This part stands in the middle of a drone's outrunner motor. It carries the stator outside and the rotor's bearings inside. Heights are from the pod's deck, on the rotor axis.

- Deck: a 26 mm recess, 1.5 mm deep, and four 3.4 mm holes on a 33.5 mm circle, at 45° to the arm.
- Stator: 30 mm bore, from 6 to 24 mm. Below it the coil heads begin at 43 mm diameter, and the bosses of the winding's three phase pins reach in to 41.5 mm, from 1 to 3 mm.
- A 2 mm dowel, 16.5 mm from the axis, clocks deck, post and stator.
- Bearings: two of 10 x 22 x 6 mm, from 0 to 6 and from 18.5 to 24.5 mm. A wave spring in the deck pushes the lower one up with 60 N.
- The turning bell's ceiling is at 28 mm, and a 13 mm shaft collar passes up to it.

Thrust pulls the shaft up with 100 N, and the torque is 3.1 N m. Cooling air brings in damp. Make 800 a year.

Both bearings must share one axis, so I turn the post from 6061 and bore both seats from below in one pass, at 22.02 mm. The bore ends at a 1.5 mm lip with a 19.5 mm opening. Thrust and spring both press the upper outer ring against this lip, so 160 N goes into solid metal. The lower ring can slide on its spring.

Outside, a 29.96 mm neck takes the stator and leaves a wall of 4 mm round the bearings. The stator stands on a flange 6 mm thick and 41 mm across, which stays inside the coil heads and clears the pins' bosses by 0.25 mm. A 25.96 mm spigot centres the post in the deck.

The flange has four M3 threads for screws from below and a reamed hole for the dowel. If the bond gave no help, the dowel would take 3.1/0.0165 = 188 N. The top ends at 26 mm, 2 mm under the bell. Threads and dowel hole are made in a jig. The post stays bare, as 6061 stands damp air well.

The model, in build123d:

```python
"""Stator post. Its axis is z, and the pod's deck lies at z = 9."""

import math
from build123d import *

LEAD = 0.5  # lead-in chamfers
PITCH = {2: 0.4, 2.5: 0.45, 3: 0.5, 4: 0.7, 5: 0.8, 8: 1.25}
POD_TOP = 9
DOWEL_D = 2
POST_DOWEL_R = 16.5
BEARING_D = 22
POST_SPIGOT_D = 26
POST_SPIGOT_H = 1.3
POST_FLANGE_D = 41
POST_D = 30
POST_TOP = 35
POST_LIP = 1.5
POST_SCREW_R, RING_SHOULDER_D = 16.75, 19.5
STATOR_Z = 15
Z = Vector(0, 0, 1)
ON = (Align.CENTER, Align.CENTER, Align.MIN)


def polar(r, degrees):
    return r * math.cos(math.radians(degrees)), r * math.sin(math.radians(degrees))


def circle_of(r, count, start=0):
    return [polar(r, start + 360 * k / count) for k in range(count)]


def facing(at, direction):
    """A place whose z points along the direction."""
    return Plane(origin=at, z_dir=direction).location


def hole(at, along, d, depth, **more):
    """A hole from its mouth inward; more: tap and tap_depth, ream, countersink."""
    return {"at": Vector(at), "along": Vector(along), "d": d, "depth": depth, **more}


def tapped(at, along, size, length, through=False):
    pitch = PITCH[size]
    return hole(at, along, round(size - pitch, 2), length + (0 if through else 2 * pitch), tap=size, tap_depth=length, through=through)


def cut_holes(*groups):
    """Cuts the holes from the piece that is being built; threads stand at their major diameter."""
    for h in (h for group in groups for h in group):
        with Locations(facing(h["at"], h["along"])):
            Cylinder(h["d"] / 2, h["depth"], align=ON, mode=Mode.SUBTRACT)
            if "tap" in h:
                Cylinder(h["tap"] / 2, h["tap_depth"], align=ON, mode=Mode.SUBTRACT)
            if "countersink" in h:
                Cone(h["countersink"] / 2, h["d"] / 2, (h["countersink"] - h["d"]) / 2, align=ON, mode=Mode.SUBTRACT)


def section(*profiles):
    """The half section of a turned piece, from its (radius, z) corners."""
    with BuildSketch(Plane.XZ) as sketch:
        Polygon(*(p for profile in profiles for p in profile), align=None)
    return sketch.sketch


POST_SCREWS = circle_of(POST_SCREW_R, 4, 45)
POST_DOWEL = (-POST_DOWEL_R, 0)
POST_BOTTOM = POD_TOP - POST_SPIGOT_H
POST_BORE_R = (BEARING_D + 0.02) / 2  # the upper ring is bonded with retaining compound, the lower one slides on its spring
POST_FOOT = [((POST_SPIGOT_D - 0.04) / 2 - 0.3, POST_BOTTOM), ((POST_SPIGOT_D - 0.04) / 2, POST_BOTTOM + 0.3), ((POST_SPIGOT_D - 0.04) / 2, POD_TOP), (POST_FLANGE_D / 2, POD_TOP), (POST_FLANGE_D / 2, STATOR_Z)]
POST_NECK = [((POST_D - 0.04) / 2, STATOR_Z), ((POST_D - 0.04) / 2, POST_TOP - LEAD), ((POST_D - 0.04) / 2 - LEAD, POST_TOP)]
POST_BORE = [(RING_SHOULDER_D / 2, POST_TOP), (RING_SHOULDER_D / 2, POST_TOP - POST_LIP), (POST_BORE_R, POST_TOP - POST_LIP), (POST_BORE_R, POST_BOTTOM + 0.4), (POST_BORE_R + 0.4, POST_BOTTOM)]
POST_THREADS = [tapped((x, y, POD_TOP), Z, 3, STATOR_Z - POD_TOP, through=True) for x, y in POST_SCREWS]
POST_DOWEL_HOLE = [hole((*POST_DOWEL, POD_TOP), Z, DOWEL_D, STATOR_Z - POD_TOP, ream=True, through=True)]

with BuildPart() as post:
    revolve(section(POST_FOOT, POST_NECK, POST_BORE))
    cut_holes(POST_THREADS, POST_DOWEL_HOLE)

result = post.part
```
